- It ties the top of a robot's thin ABS chest skin to an upright steel tab inside, at four places.
- Datum: the tab's hole (5.4 mm) in the face that this part lies on; x outward to the robot's side, y away from the tab, z up.
- The tab is 30 mm wide and ends 9 mm above the hole.
- The skin's underside passes overhead. At y = 10 its height is 18.6 mm at x = -20, 20.8 mm at x = 0 and 23.3 mm at x = 20. At y = 0 it is 0.5 mm higher.
- A plate lies 27 mm below the hole.
- Somebody pulling at the skin loads the fixing with 50 N along y.
- Needed: 1,200 a year; left and right, front and back should be the same part.

The skin is vacuum-formed and can't have bosses of its own, so this block is bonded under it. It is routed from 10 mm ABS sheet, the skin's own material.

The bond carries the load, so the block is widest there: 40 mm at the top, tapering to 16 mm at the foot, 7 mm below the hole. The 50 N pull acts 20.7 mm under the bond. That is 1,035 N mm on 667 mm³, or about 1.6 MPa.

The top edge is cut to the skin's curve at the outer face, where the skin is lowest. Towards the tab a gap of up to 0.6 mm remains, which adhesive fills; a sloping cut would need a second set-up.

The 5 mm hole takes an M4 insert in the front blocks and clears an M4 screw in the rear ones. The profile is flat on both faces, so turning it over makes the other hand.

CAD program (FreeCAD, mm):

```python
"""Top block. The origin lies on the tab's face, 140 mm inward of its hole; x is outward, y up and z away from the tab."""

import math
import FreeCAD as App
import Part
from FreeCAD import Vector

CHEST_WALL = 3.0
SADDLE_Z = 1280
SADDLE_R = 1200
SADDLE_DRAFT = 3
BLOCK_T = 10
BLOCK_GAP = 0.05
CHEST_TAB_X = 140
CHEST_TAB_Y = 112
CHEST_TAB_Z = 1258
INSERT_HOLE = 5


def tan(degrees):
    return math.tan(math.radians(degrees))


UP = Vector(0, 0, 1)


def bond_block(outline, hole):
    """A block from thick sheet that is bonded into a shell, with a hole for an insert or a screw.."""
    block = outline.extrude(UP * BLOCK_T)
    return block.cut(Part.makeCylinder(INSERT_HOLE / 2, BLOCK_T, hole, UP))


under = lambda x: SADDLE_Z - CHEST_TAB_Z + SADDLE_R - math.sqrt((SADDLE_R + CHEST_WALL + BLOCK_GAP) ** 2 - x * x) - (CHEST_TAB_Y + BLOCK_T) * tan(SADDLE_DRAFT)
rim = [Vector(CHEST_TAB_X + u, under(CHEST_TAB_X + u), 0) for u in (-20, 0, 20)]

arc = Part.Arc(*rim).toShape()
sides = Part.makePolygon([rim[2], Vector(CHEST_TAB_X + 8, -7, 0), Vector(CHEST_TAB_X - 8, -7, 0), rim[0]])

result = bond_block(Part.Face(Part.Wire([arc, *sides.Edges])), Vector(CHEST_TAB_X, 0, 0))
Part.show(result)
```
